In a sliding aluminium body, an acetal pinion lifts a column with up to 100 N while a 5 mm square shaft turns it, up to 2.7 times a second. Its rear hub, 11.93 mm thick and 6 mm long, needs a bearing that also closes the 22 mm bore through which the pinion was put in. The pinion's toothed part ends 15.5 mm inside the body's rear face, which has M3 threads 14 mm above and below the axis. Two ball bushings 28 mm across stand out of that face, the nearer with its axis 33 mm away. At the rear end of the body's travel a coupling on the shaft, 10 mm across, comes within 1 mm of that face, and up to 4 mm inside it when the buffer there gives. The air may be damp, and the hub swells a little. 150 a year.

The hub's play is only 0.07 mm and the acetal takes up part of it in damp air, so the bore round it must not shrink as well. That rules out a plastic bush pressed in here; stainless 303 keeps its size. The load is light: half of 106 N, tooth pressure included, on the 12 x 5.5 mm that gap and chamfer leave to bear, is 0.80 MPa.

The sleeve is turned from bar in one piece, with its 12 mm bore reamed. The body is 21.96 mm thick and 15.4 mm long, which leaves 0.1 mm between it and the teeth. A chamfer at its inner end leads it into the body, and one in the bore leads it over the hub.

A flange 36 mm across and 3 mm thick sets the depth and takes the two M3 screws. Its rim stays about 1 mm from the nearer ball bushing. The square shaft, 7.1 mm across its corners, passes freely through the bore, and the coupling enters it with 1 mm to spare all round.

The model, in OpenSCAD:

```openscad
// Pinion sleeve.
// The lift pinion's rear hub runs in it. It is of stainless steel, whose bore keeps its size in damp air.
// Its inner end lies on z = 0 and the body's rear face at z = SLEEVE_L; z looks out of the body.

$fn = 96;
eps = 0.01;

CLEAR_3 = 3.4;
LEAD_IN = 0.4;
SLED_Y = 24;
LIFT_W = 17;

SLEEVE_D = 22;
LIFT_HUB = 12;
SLEEVE_L = SLED_Y - LIFT_W / 2 - 0.1;
SLEEVE_FLANGE = [36, 3];  // diameter, thickness
SLEEVE_SCREWS = [[0, -14], [0, 14]];

module holes(points, d, depth) {
    for (p = points)
        translate([p[0], p[1], -eps])
            cylinder(d = d, h = depth + 2 * eps);
}

module pinion_sleeve() {
    r = SLEEVE_D / 2 - 0.02;
    rim = SLEEVE_FLANGE[0] / 2;
    top = SLEEVE_L + SLEEVE_FLANGE[1];
    bore = LIFT_HUB / 2;

    difference() {
        // Sleeve and flange, the bore with a lead-in at its inner end
        rotate_extrude()
            polygon([
                [bore + LEAD_IN, 0], [r - 0.5, 0], [r, 1], [r, SLEEVE_L],
                [rim, SLEEVE_L], [rim, top], [bore, top], [bore, LEAD_IN]
            ]);
        translate([0, 0, SLEEVE_L])
            holes(SLEEVE_SCREWS, CLEAR_3, SLEEVE_FLANGE[1]);
    }
}

pinion_sleeve();
```
